Please design the barrel of a hand syrup pump that hangs in a jar. Heights are from the rim of the lid's neck, which carries it.

- Neck: 31.2 mm bore, 34.8 mm outside. The jar's floor is 270 mm down.
- A loose cap with a 29.4 mm hole drops on from above and clamps the barrel to the rim.
- A locking nut, pitch 3 mm, ridge 27.8 mm across in a 29.3 mm bore, stops with its roof 19 mm up.
- The piston's polyethylene lip, 22.8 mm free, runs from 17 to 94 mm down.
- The return spring, 19 mm outside and 16 inside, stands 157 mm down.
- The inlet valve is a 12.7 mm steel ball lifting 3 mm. It must stay captive against 18 N of syrup drag, yet push out with the washing brush.

Pressure reaches 5 bar. It's washed daily at 45 °C. We need 30,000 a year.

Polypropylene takes syrup and warm water and lets small tabs flex, and the volume pays for an injection mould with two slides for flange and thread. The lip needs a nearly constant bore, so the track tapers only from 22.6 to 22.4 mm over 115 mm, off a core polished along its pull. Below it the draft grows to 0.7°. The barrel is 25.4 mm outside; at 5 bar its thinnest wall, about 1.4 mm, sees 0.5 x 22.6 / (2 x 1.4) = 4 MPa.

The ball sits on a cone sloping 30° to the axis. Four tabs, 2 mm thick, guide it, and their nibs catch it by 0.6 mm. I estimate they hold 21 N wet, a thin margin over 18 N, so this needs a test. Four ledges between the tabs carry the spring 1 mm above their tips. The pickup tube ends 266 mm down, 4 mm off the floor, and widens to its inlet so that the core pin there can draw.

The part in FreeCAD (millimetres):

```python
"""Cylinder. Heights run up from the pickup tube's inlet, 266 mm below the rim of the lid's neck."""

import math
import FreeCAD as App
import Part
from FreeCAD import Vector

PLAY = 0.2  # a side, where mouldings run on each other
FLANK = 30  # of the moulded threads
INLET_D, PICKUP_D, PICKUP_L, PICKUP_BLEND = 14.4, 12.7, 96, 2
BARREL_D, BARREL_Z = 25.4, 103
CYLINDER_L, WALL, FLANGE_D, FLANGE_Z = 285, 1.6, 34.8, 266  # the flange lies on the neck's rim
TOP_D, TOP_THREAD_D, TOP_PITCH, TOP_TURNS, TOP_THREAD_Z = 26.6, 29, 3, 2, 272.8  # the cap drops over this thread
BALL_D, BALL_LIFT, SEAT_ANGLE, SEAT_R = 12.7, 3, 30, 6
TABS, TAB_W, TAB_T, TAB_CATCH, TAB_RAMP = 4, 4, 2, 0.6, 30  # the ball snaps in and out past their nibs, which hold it against full suction
FOOT_Z, FOOT_DRAFT, LEDGE_R, LEDGE_W, LEDGE_Z = 103, 0.7, 7, 2.5, 109  # the bore narrows round the spring's foot
MOUTH_D, BORE, TRACK_Z = 22.6, 22.4, 168  # the seal's track is moulded almost parallel, from the mouth down to here
TAB_R = BALL_D / 2 + PLAY
THROAT_R = PICKUP_D / 2 - WALL
BALL_Z = PICKUP_L + BALL_D / 2 / math.sin(math.radians(SEAT_ANGLE)) - THROAT_R / math.tan(math.radians(SEAT_ANGLE))
CAP_H = 12.5
CAP_HOLE = 29.4
CAP_Z = FLANGE_Z + 2 * WALL - CAP_H

ORIGIN, AXIS = Vector(0, 0, 0), Vector(0, 0, 1)


def slope(length, angle):
    return length * math.tan(math.radians(angle))


def profile(points, y=0):
    """A face parallel to the XZ plane, from its (x, z) corners."""
    corners = [Vector(x, y, z) for x, z in points]
    return Part.Face(Part.makePolygon(corners + corners[:1]))


def thread(wall_d, crest_d, pitch, z, turns):
    """A right-hand ridge that starts on +X at height z and runs out into the wall at both ends."""
    sunk = math.copysign(0.2, wall_d - crest_d)
    foot, land = wall_d / 2 + 2 * sunk, pitch / 8
    base = land + slope(abs(crest_d / 2 - foot), FLANK)

    def section(turn, crest):
        corners = [Vector(foot, 0, -base), Vector(crest + sunk / 4, 0, -land), Vector(crest, 0, land), Vector(foot, 0, base)]
        wire = Part.makePolygon(corners + corners[:1])
        wire.rotate(ORIGIN, AXIS, 360 * turn)
        wire.translate(Vector(0, 0, pitch * turn))
        return wire

    helix = Part.Wire(Part.makeHelix(pitch, pitch * turns, crest_d / 2))
    ridge = helix.makePipeShell([section(0, crest_d / 2)], True, True)
    for end, run_out in ((0, -0.05), (turns, 0.05)):
        ridge = ridge.fuse(Part.makeLoft([section(end, crest_d / 2), section(end + run_out, foot - sunk)], True))
    return ridge.translated(Vector(0, 0, z))


seat_z = PICKUP_L + (SEAT_R - THROAT_R) / slope(1, SEAT_ANGLE)
nib_r = BALL_D / 2 - TAB_CATCH
nib_z, ramp = BALL_Z + BALL_LIFT + math.sqrt((BALL_D / 2) ** 2 - nib_r**2), (TAB_R - nib_r) / slope(1, TAB_RAMP)
foot_r = BORE / 2 - slope(TRACK_Z - FOOT_Z, FOOT_DRAFT)
pilot_r, pilot_z = CAP_HOLE / 2 - PLAY, CAP_Z + CAP_H

cylinder = profile([
    (INLET_D / 2, 0), (PICKUP_D / 2, PICKUP_L), (BARREL_D / 2, BARREL_Z), (BARREL_D / 2, FLANGE_Z - 0.1),
    (FLANGE_D / 2, FLANGE_Z), (FLANGE_D / 2, FLANGE_Z + WALL - 0.1), (pilot_r, FLANGE_Z + WALL),  # flange
    (pilot_r, pilot_z), (TOP_D / 2, pilot_z + 1.5),  # pilot that centres the cap
    (TOP_D / 2, CYLINDER_L), (MOUTH_D / 2 + 0.6, CYLINDER_L), (MOUTH_D / 2, CYLINDER_L - 2),  # lead-in for the seal
    (BORE / 2, TRACK_Z), (foot_r, FOOT_Z), (SEAT_R, seat_z), (THROAT_R, PICKUP_L), (INLET_D / 2 - WALL, 0),
]).revolve(ORIGIN, AXIS, 360)
blend = [e for e in cylinder.Edges if isinstance(e.Curve, Part.Circle) and abs(e.Curve.Radius - PICKUP_D / 2) < 1e-4]
cylinder = cylinder.makeFillet(PICKUP_BLEND, blend)
cylinder = cylinder.fuse(thread(TOP_D, TOP_THREAD_D, TOP_PITCH, TOP_THREAD_Z, TOP_TURNS))

# springy tabs guide and stop the ball; the ledges between them carry the spring
tab = profile([
    (TAB_R, seat_z), (TAB_R + TAB_T + 0.1, seat_z + 1), (TAB_R + TAB_T, nib_z + 0.4 + ramp), (TAB_R, nib_z + 0.4 + ramp),
    (nib_r, nib_z + 0.4), (nib_r, nib_z), (TAB_R, nib_z - ramp),
], -TAB_W / 2).extrude(Vector(0, TAB_W, 0))
ledge = profile([
    (LEDGE_R - 0.1, seat_z + 0.5), (foot_r + 0.5, FOOT_Z), (foot_r + 0.5, LEDGE_Z), (LEDGE_R, LEDGE_Z),
], -LEDGE_W / 2).extrude(Vector(0, LEDGE_W, 0))
for k in range(TABS):
    cylinder = cylinder.fuse(tab.rotated(ORIGIN, AXIS, 360 / TABS * k))
    cylinder = cylinder.fuse(ledge.rotated(ORIGIN, AXIS, 360 / TABS * (k + 0.5)))

result = cylinder.removeSplitter()
Part.show(result)
```
